A sprayer's 50 L polyethylene tank, with a 2.5 mm wall, has a 150 mm filling hole in each of two flat tops, and each hole needs a neck for a quick-closing cap: 24,000 necks a year. Measure heights from the tank's top. The cap shuts clockwise by an eighth of a turn. It has four claws at 90 degrees, each 20 degrees wide and 3 mm thick, reaching in to 170.6 mm diameter from a skirt of 176.5 mm bore. When the cap is shut, the claws' upper faces lie 9 mm below the neck's rim. The cap's outer skirt hangs 20 mm below that rim and must clear the tank. On the rim lie a foam ring, 158 to 169 mm across, squeezed from 3 to 2 mm, and inside it the rim of a basket strainer 149.4 mm in diameter. The cap must not shake loose in flight.

HDPE is the choice because the neck is hot-plate welded to a polyethylene tank. Injection moulding gives the bayonet its shape, which the tank's own process could not hold closely enough.

The neck is a ring 170 mm outside with a wall of about 3 mm. It stands 24 mm high, so the cap's skirt clears the tank by 4 mm. At the top a 3 mm flange turns inward to a 150 mm mouth; it carries the foam ring and the strainer's rim.

Four ramps stand 3 mm proud. The underside of each starts 16.8 mm above the tank, so a claw enters easily, and falls to 14.5 mm. It then rises to a seat at 15 mm. That 0.5 mm step is the detent: the foam must be squeezed further before the cap can turn back. Past the seat the ramp drops to 12 mm as a stop.

The model, in FreeCAD:

```python
"""Filler collar."""

import math
import FreeCAD as App
import Part
from FreeCAD import Vector


def polar(r, degrees):
    return r * math.cos(math.radians(degrees)), r * math.sin(math.radians(degrees))


NECK_D, NECK_H, MOUTH_D = 176, 24, 150
RAMPS = (0, 90, 180, 270)
RAMP_ENDS = (26, -17)
RAMP_DEPTH = 3
RAMP_TOP = 19
RAMP_SEAT = 15


def outline(corners):
    """A closed wire through corners (u, v) or (u, v, radius)."""
    points, runs = [Vector(c[0], 0, c[1]) for c in corners], []
    for k, corner in enumerate(corners):
        here, radius = points[k], corner[2] if len(corner) > 2 else 0
        if radius <= 0:
            runs.append([here])
            continue
        back = (points[k - 1] - here).normalize()
        on = (points[(k + 1) % len(points)] - here).normalize()
        half = back.getAngle(on) / 2
        reach = radius / math.tan(half)
        middle = (back + on).normalize() * (radius / math.sin(half) - radius)
        runs.append([here + back * reach, here + middle, here + on * reach])
    edges = []
    for run, following in zip(runs, runs[1:] + runs[:1]):
        if len(run) == 3:
            edges.append(Part.Arc(*run).toShape())
        if (following[0] - run[-1]).Length > 1e-6:
            edges.append(Part.LineSegment(run[-1], following[0]).toShape())
    return Part.Wire(edges)


def turned(profile):
    """Revolves a profile of (radius, height) corners about Z."""
    solid = Part.Face(outline(profile)).revolve(Vector(0, 0, 0), Vector(0, 0, 1), 360)
    # The seam lies at 45 degrees, in the gap between two ramps
    return solid.rotated(Vector(0, 0, 0), Vector(0, 0, 1), 45)


CLAW_T = 3
CLAW_ANGLE = 10
DETENT = 0.5


def collar(d, mouth, detent):
    """A bayonet neck, hot-plate welded to the tank. Each ramp leads over a detent into a seat, and ends in a stop."""
    r = d / 2 - RAMP_DEPTH
    ramp = [(RAMP_ENDS[0], RAMP_TOP), (RAMP_ENDS[0] - 0.2, RAMP_SEAT + 1.8), *detent, (CLAW_ANGLE + 0.5, RAMP_SEAT),
            (-CLAW_ANGLE - 0.3, RAMP_SEAT), (-CLAW_ANGLE - 0.6, RAMP_SEAT - CLAW_T), (RAMP_ENDS[1] + 0.6, RAMP_SEAT - CLAW_T), (RAMP_ENDS[1], RAMP_TOP)]  # angle, height
    points = [Vector(d / 4, polar(d / 2, a)[1], z) for a, z in ramp]
    claw = Part.Face(Part.makePolygon(points + points[:1])).extrude(Vector(d - d / 4, 0, 0))
    claw = claw.common(turned([(r - 2, 0), (d / 2 - 0.3, 0), (d / 2, RAMP_TOP), (r - 2, RAMP_TOP)]))
    claws = [claw.rotated(Vector(0, 0, 0), Vector(0, 0, 1), angle) for angle in RAMPS]
    neck = turned([(r - 3.2, 0), (r - 0.3, 0), (r, RAMP_TOP), (r - 0.1, NECK_H, 0.4), (mouth / 2, NECK_H), (mouth / 2, NECK_H - 3), (r - 3.5, NECK_H - 3, 1)])
    return neck.multiFuse(claws).removeSplitter()


result = collar(NECK_D, MOUTH_D, [(18, RAMP_SEAT - DETENT), (12, RAMP_SEAT - DETENT)])
Part.show(result)
```
